The upper end of a rubber bellows has to be held, watertight, in the mouth of a round well in a mower's chassis.

Call the well's rim zero, up positive. The well's mouth has a chamfer 0.8 mm deep, 118 mm across at the top. Below it the well is 117.3 mm across inside, widening downward by 1° a side, and its rim is 122.5 outside. The bellows is 1.8 mm thick; its end lines the well's wall for the top 5 mm and turns outward over the rim, to 123 mm across. Five bosses for 4.2 mm screws stand round it on a 66.5 mm radius, evenly spaced from straight ahead, with their tops at 1.5 mm. An 84 mm cup passes through the middle and travels 30 mm. Its arms come down to 7 mm above the rim; two 14 mm guides on them pass lower, 24 mm to each side and 68 mm behind the middle.

There's splash water and grass below, electronics above. 8,000 a year.

I seal twice with one part: against the well's wall and on top of its rim. A spigot squeezes the rubber on the wall from 1.8 mm to 1.5 just below the chamfer and 1.6 near the spigot's end, where the well is wider. A flat rim, 126 mm across, squeezes the flange to 1.5 mm. The ears land on the bosses at 1.5 mm, so the screws can't crush the rubber, however hard they are driven.

The spigot reaches 5.5 mm down from the rim's underside and tapers at its end, so it slides into the rubber without rolling it up. Its opening is about 110 mm at the foot, well clear of the 84 mm cup. The rim is 2.6 mm thick and ends at 4.1 mm, under the cup's arms, and the ears stay clear of its guides.

It is moulded in PP-GF30, parted under the rim and gated on one ear, away from the sealing faces.

The part in CadQuery (millimetres):

```python
"""Bellows ring. Its spigot squeezes the bellows' cuff against the well's wall, and its rim holds the flange down; z = 0 under the ring's rim, 1.5 mm above the well's rim."""

import math
import cadquery as cq

WALL = 2.6
DRAFT = 1
BOSS_D = 8.5
CLEAR = 4.5
TUB_FLOOR_Z = 79
WELL_R = 59
WELL_Z = 100
WELL_SCREW_R = 66.5
BELLOWS_SEAT = 1.5
BELLOWS_CUFF = 5


def slope(degrees):
    return math.tan(math.radians(degrees))


WELL_MOUTH_R = WELL_R - (WELL_Z - TUB_FLOOR_Z) * slope(DRAFT)

r, foot = WELL_MOUTH_R - BELLOWS_SEAT, 1 - BELLOWS_CUFF - BELLOWS_SEAT
bore = r - 2.3

lugs = (
    cq.Workplane("XY")
    .polarArray((WELL_R + WELL_SCREW_R) / 2, 90, 360, 5)
    .rect(WELL_SCREW_R - WELL_R, BOSS_D)
    .extrude(WALL)
    .polarArray(WELL_SCREW_R, 90, 360, 5)
    .circle((BOSS_D + 1) / 2)
    .extrude(WALL)
    .polarArray(WELL_SCREW_R, 90, 360, 5)
    .circle(CLEAR / 2)
    .cutThruAll()
)

ring = (
    cq.Workplane("XZ")
    .polyline([
        (bore, foot),
        (r - 0.6, foot),
        (r - 0.04, foot + 1),
        (r, 0),
        (WELL_R + 4, 0),
        (WELL_R + 4, WALL),
        (bore + (WALL - foot) * slope(DRAFT), WALL),
    ])
    .close()
    .revolve(360, (0, 0, 0), (0, 1, 0))
    .union(lugs)
)

result = ring
```
